Foam floats lie along the bottom rail of each panel on a boat's gathering arm, under a thin aluminium cover. Small posts have to hold that cover at its height, so that it neither rattles nor crushes the foam.

- The rail's top face and the cover's underside are 106 mm apart.
- A stainless M5 screw comes up through the rail and another down through the cover, on one axis; each reaches 8 mm into the post.
- The post stands inside the foam, which is drilled to suit it. Each hole costs buoyancy, so keep it slim.

Load: the foam's lift, about 11 N a post, and up to 200 N straight down when somebody leans on the cover. The place is wet for good, often with salt water, next to painted aluminium. Three to a panel and four panels to a boat make 720 a year.

With 200 N along its axis almost any rod would do, so the M5 threads set the size: 10 mm across leaves 2.5 mm of metal round them and takes little foam away.

The rod is 6061-T6, so that it makes no galvanic pair with rail and cover, and is anodised with the threads masked. The stainless screws do make a pair with these bare threads, and salt water would corrode them, so the screws go in with an insulating jointing paste on their threads and under their heads. It is cut from bright bar, faced to 106 mm and tapped at both ends on the lathe; the outside needs only a small chamfer.

The length is exactly the gap between rail and cover. Tightening the screws therefore clamps metal on metal, and the foam is not squeezed.

Each thread is 12 mm deep for a screw that reaches 8, with the drilled hole going on to 15, so the screw clamps before it bottoms. Both ends are alike, and the post can go in either way up.

The model, in CadQuery:

```python
"""Float pillar."""

import cadquery as cq

PANEL_BOTTOM = 240
RAIL_H = 20
FLOAT_TOP = 368
FLOAT_COVER_T = 2
FLOAT_SECTION = (55, FLOAT_TOP - FLOAT_COVER_T - PANEL_BOTTOM - RAIL_H)
PILLAR_D = 10


def round_bar(d, length, edge=0.8):
    return cq.Workplane("XY").circle(d / 2).extrude(length).faces("<Z or >Z").edges().chamfer(edge)


d = PILLAR_D
length = FLOAT_SECTION[1]

bore = (
    cq.Workplane("XZ")
    .polyline([(0, 0), (5 / 2, 0), (5 / 2, 12), (4.2 / 2, 12), (4.2 / 2, 15), (0, 15 + 0.3 * 4.2)])
    .close()
    .revolve(360, (0, 0, 0), (0, 1, 0))
)

rod = (
    round_bar(d, length)
    .cut(bore)
    .cut(bore.mirror("XY").translate((0, 0, length)))
)

result = rod
```
